A toy dog needs a box in its belly for three AA cells side by side, each at most 14.5 x 50.5 mm.

Datum: centre of the door's inner face, x forward, y left, z into the body.

- Two body halves close round the box from the sides. Their opening runs from x -37.2 to 42.2 mm along its middle and y ±24.2 mm; its ends lean in by 3° toward both sides, and its corners are rounded by 4.2 mm. Grooves at both ends, 12.4 mm wide and from z 2.9 to 4.7 mm, reach x -39.8 and 44.8 mm.
- The door has two hooks, 7 mm wide at y ±13, which reach back to x -35 mm and catch at z = 4.8 mm. Its M2.5 screw is at x 35.5, y -11, and a washer on the door's inner face, 4.8 x 0.5 mm, keeps it captive.
- A slide switch, 6.8 x 12.8 x 6.4 mm, sits at x 35.5, y 11. Its 3.8 mm knob moves 2.2 mm across and is worked from below.
- Sprung contacts, 6 mm wide, lie on the roof and enter near x ±26 mm, one line per cell. They join the cells in series: the plus end is forward in the two outer lines and rearward in the middle one.
- Keep below z = 20 mm over the cells.

The toy falls 850 mm with its 69 g of cells. Volume: 100,000 yearly.

The cells set the inside: 56 x 44.8 x 15 mm. A 50.5 mm cell leaves 5.5 mm of length for the contact leaves at both ends. Two cross ribs at x ±15 mm are cut to 14.6 mm rounds, which keep each cell on its own line at 14.8 mm pitch.

A ledge 1.6 mm thick stands out at both ends of the box from z = 3 mm. Its two tongues, 12 mm wide and 2.5 mm long, sit in the body's grooves, so closing the halves traps the box without screws. The same ledge has slots for the door's hooks, which catch on its upper face, and the opening for the switch knob.

The door's screw will be used often, so its boss takes a pressed brass insert instead of a thread in plastic. Eight 2 mm studs are melted over: six hold the contacts and two the switch, which also stands between two ribs.

I mould it in ABS, which stakes well, with 1.6 mm walls. Main inside corners are rounded by 0.8 mm against falls. The top ends at 16.6 mm, and the melted heads stay under 18 mm.

A cell fits either way round, and one put in backwards is charged by the other two and can leak or burst. So each line has a cell's outline at half size, 25 x 7.2 mm, with +, - and 1.5 V, sunk 0.3 mm into the roof's inner face. The marks lie between the cross ribs, read from below while the cells are out, and leave 1.3 mm of roof.

The model, in CadQuery:

```python
"""Battery box."""

import math
import cadquery as cq

WALL = 1.6
DRAFT = 1.0
PIN_DRAFT = 0.6
PLAY = 0.2
RIB_T = 1.2
CORNER_R = 0.8
STAKE_RIM = 0.7
STAKE_H = 0.9
CELL_L = 50.3
CELL_PITCH = 14.8
CELL_Z = 7.35
BAY_L, BAY_W, BAY_H, LEDGE_Z = 56, 44.8, 15, 3
CRADLE_X, CRADLE_D = 15, 14.6
LEDGE_REAR, LEDGE_FRONT, LEDGE_LEAN, LEDGE_R, TONGUE_W, TONGUE_L = -37, 42, 3, 4, 12, 2.5
DOOR_SCREW, SWITCH_AT, HOOK_Y, HOOK_W = (35.5, -11), (35.5, 11), 13, 7
HOOK_X = -33.2
INSERT_D = 3.5
KEEPER_D, KEEPER_T = 4.8, 0.5  # the washer that keeps the door's screw captive
CONTACT_T = 0.3
CONTACT_W = 6
CONTACT_X = 25  # where the foot's bend begins
STAKE_D, STAKE_BACK = 2, 3.5
SWITCH_BODY = (6.8, 12.8, 6.4)
SWITCH_KNOB = 3.8
SWITCH_TRAVEL = 2.2
MARK_L, MARK_W, MARK_LINE, MARK_DEPTH = 25, 7.2, 0.5, 0.3  # a cell's outline at half size, sunk into the roof over each line
SIGN_X, SIGN_L = 9.5, 3  # its + and -, from the middle of the outline
VOLTS = (  # the characters of 1.5 V, drawn here so that they need no font
    ((-3.4, -1.5), (-2.9, -1.5), (-2.9, 1.5), (-3.4, 1.5), (-3.9, 1), (-3.9, 0.4), (-3.4, 0.9)),
    ((-2.4, -1.5), (-1.9, -1.5), (-1.9, -1), (-2.4, -1)),
    (
        (-1.4, 1.5), (-1.4, -0.25), (-0.1, -0.25), (-0.1, -1), (-1.4, -1), (-1.4, -1.5),
        (0.4, -1.5), (0.4, 0.25), (-0.9, 0.25), (-0.9, 1), (0.4, 1), (0.4, 1.5),
    ),
    ((2.4, -1.5), (3, -1.5), (3.9, 1.5), (3.35, 1.5), (2.7, -0.7), (2.05, 1.5), (1.5, 1.5)),
)


def tan(angle):
    return math.tan(math.radians(angle))


def stud(centre, foot, length, d):
    """A stud whose spare length is melted down to a head that begins at that length."""
    rim = d / 2 + STAKE_RIM
    profile = [
        (0, 0), (d / 2, 0), (d / 2 - length * tan(PIN_DRAFT), length),
        (rim, length), (rim, length + STAKE_H), (0, length + STAKE_H),
    ]
    return cq.Workplane("XZ", origin=(*centre, foot)).polyline(profile).close().revolve(360, (0, 0, 0), (0, 1, 0))


def block(x0, x1, y0, y1, z0, z1, draft=0.0):
    """A block with those sides at z0, narrowing by the draft toward z1."""
    length, width, height = x1 - x0, y1 - y0, z1 - z0
    foot = cq.Workplane(origin=((x0 + x1) / 2, (y0 + y1) / 2, z0)).rect(length, width)
    if not draft:
        return foot.extrude(height)
    lean = abs(height) * tan(draft)
    return foot.workplane(offset=height).rect(length - 2 * lean, width - 2 * lean).loft(ruled=True)


BAY_OUTER_L, BAY_OUTER_W = BAY_L + 2 * WALL, BAY_W + 2 * WALL


def ledge_outline(height):
    """Of the battery box's ledge and its opening in the belly: the ends lean for the torso's mould, and the corners are round."""
    y = BAY_OUTER_W / 2
    rear, front, lean = LEDGE_REAR, LEDGE_FRONT, y * tan(LEDGE_LEAN)
    return (
        cq.Workplane()
        .polyline([(rear, 0), (rear + lean, -y), (front - lean, -y), (front, 0), (front - lean, y), (rear + lean, y)])
        .close()
        .extrude(height)
        .edges("|Z")
        .edges("<Y or >Y")
        .fillet(LEDGE_R)
    )


def cell_lines():
    return [-CELL_PITCH, 0, CELL_PITCH]


def stakes():
    """Foot and thickness under the head of each stud that is staked over a contact or the switch."""
    top, x = BAY_H + WALL, CONTACT_X - STAKE_BACK
    reach = (SWITCH_BODY[1] + STAKE_D + 0.1) / 2
    over_switch = [((SWITCH_AT[0], SWITCH_AT[1] + way * reach), LEDGE_Z + WALL, SWITCH_BODY[2]) for way in (1, -1)]
    return [((way * x, y), top, CONTACT_T) for way in (1, -1) for y in cell_lines()] + over_switch


def cell_bay():
    """The room for the cells, round its two cradles. Its corners are rounded, but not where the contacts come through."""
    x, y = BAY_L / 2, BAY_W / 2
    bay = block(-x, x, -y, y, 0, BAY_H, DRAFT)
    for way in (1, -1):
        bay = bay.cut(block(way * CRADLE_X - 0.7, way * CRADLE_X + 0.7, -y - 1, y + 1, BAY_H, CELL_Z + 2.5, DRAFT))
    bay = bay.edges().filter(lambda edge: edge.BoundingBox().zmax > BAY_H - 0.01).fillet(CORNER_R)
    middle = block(-x + 2, x - 2, -y, y, -1, BAY_H + 1)
    for line in cell_lines():
        end = block(-x, x, line - CONTACT_W / 2 - 0.56, line + CONTACT_W / 2 + 0.56, 0, BAY_H, DRAFT)
        bay = bay.union(end.cut(middle))
    return bay


def mark(line, way):
    """The outline of a cell with its signs and voltage, to be sunk into the roof."""
    depth = MARK_DEPTH + 0.1
    plane = cq.Plane(origin=(0, line, BAY_H + MARK_DEPTH), xDir=(1, 0, 0), normal=(0, 0, -1))
    sunk = (
        cq.Workplane(plane)
        .rect(MARK_L, MARK_W)
        .rect(MARK_L - 2 * MARK_LINE, MARK_W - 2 * MARK_LINE)
        .extrude(depth)
        .pushPoints([(way * (MARK_L / 2 + 0.2), 0)])  # the cell's plus cap
        .rect(1, 2.8)
        .extrude(depth)
        .pushPoints([(SIGN_X, 0), (-SIGN_X, 0)])
        .rect(SIGN_L, MARK_LINE)
        .extrude(depth)
        .pushPoints([(way * SIGN_X, 0)])
        .rect(MARK_LINE, SIGN_L)
        .extrude(depth)
    )
    for outline in VOLTS:
        sunk = sunk.union(cq.Workplane(plane).polyline(outline).close().extrude(depth))
    return sunk


x, y, top, ledge = BAY_OUTER_L / 2, BAY_OUTER_W / 2, BAY_H + WALL, LEDGE_Z + WALL
contact_slots = [(way * (CELL_L / 2 + 1), line) for way in (1, -1) for line in cell_lines()]

outline = cq.Sketch().rect(2 * x, 2 * y).vertices().fillet(CORNER_R + WALL)
box = (
    cq.Workplane()
    .placeSketch(outline)
    .extrude(ledge + 1)
    .faces(">Z")
    .workplane()
    .placeSketch(outline)
    .extrude(top - ledge - 1, taper=DRAFT)
    .faces(">Z")
    .edges()
    .fillet(WALL)
)
box = (
    box.union(block(-2 * x, 2 * x, -2 * y, 2 * y, LEDGE_Z, ledge))
    .edges(cq.selectors.BoxSelector((-x - 0.1, -y - 0.1, LEDGE_Z - 0.1), (x + 0.1, y + 0.1, ledge + 0.1), boundingbox=True))
    .fillet(CORNER_R)
)
box = box.intersect(ledge_outline(top))
box = box.union(block(LEDGE_REAR - TONGUE_L, LEDGE_FRONT + TONGUE_L, -TONGUE_W / 2, TONGUE_W / 2, LEDGE_Z, ledge))
hub = cq.Solid.makeCone(8.6 / 2, 8.6 / 2 - LEDGE_Z * tan(2), LEDGE_Z, cq.Vector(*DOOR_SCREW, LEDGE_Z), cq.Vector(0, 0, -1))
box = box.union(cq.Workplane(obj=hub))
box = box.cut(cell_bay())
box = box.cut(
    cq.Workplane("YZ", origin=(-CRADLE_X - 2, 0, 0))
    .pushPoints([(line, CELL_Z) for line in cell_lines()])
    .circle(CRADLE_D / 2)
    .extrude(2 * (CRADLE_X + 2))
)
box = box.cut(
    cq.Workplane(origin=(0, 0, BAY_H - 0.1))
    .pushPoints(contact_slots)
    .rect(3, CONTACT_W + 0.6)
    .extrude(WALL + 0.1)
)
for way in (1, -1):
    box = box.cut(block(HOOK_X - PLAY, -x, way * HOOK_Y - HOOK_W / 2 - 0.3, way * HOOK_Y + HOOK_W / 2 + 0.3, LEDGE_Z - 1, ledge + 1))
box = box.cut(
    cq.Workplane(origin=(*SWITCH_AT, LEDGE_Z))
    .rect(SWITCH_KNOB + 0.8, SWITCH_KNOB + SWITCH_TRAVEL + 0.8)
    .extrude(WALL)
    .edges("|Z")
    .fillet(0.5)
)
for x0 in (-SWITCH_BODY[0] / 2 - 0.1 - RIB_T, SWITCH_BODY[0] / 2 + 0.1):  # the switch stands between two ribs
    box = box.union(block(x0, x0 + RIB_T, -5, 5, ledge, ledge + 3, 2 * DRAFT).translate((*SWITCH_AT, 0)))
for d, depth in ((INSERT_D - 0.1, ledge), (KEEPER_D + 0.4, KEEPER_T + 0.3)):
    box = box.cut(cq.Workplane(origin=(*DOOR_SCREW, 0)).circle(d / 2).extrude(depth))
for line, way in zip(cell_lines(), (1, -1, 1)):  # the plus end lies forward (1) or rearward (-1); the marks read from below
    box = box.cut(mark(line, way))
for centre, foot, grip in stakes():
    box = box.union(stud(centre, foot, grip, STAKE_D))

result = box
```
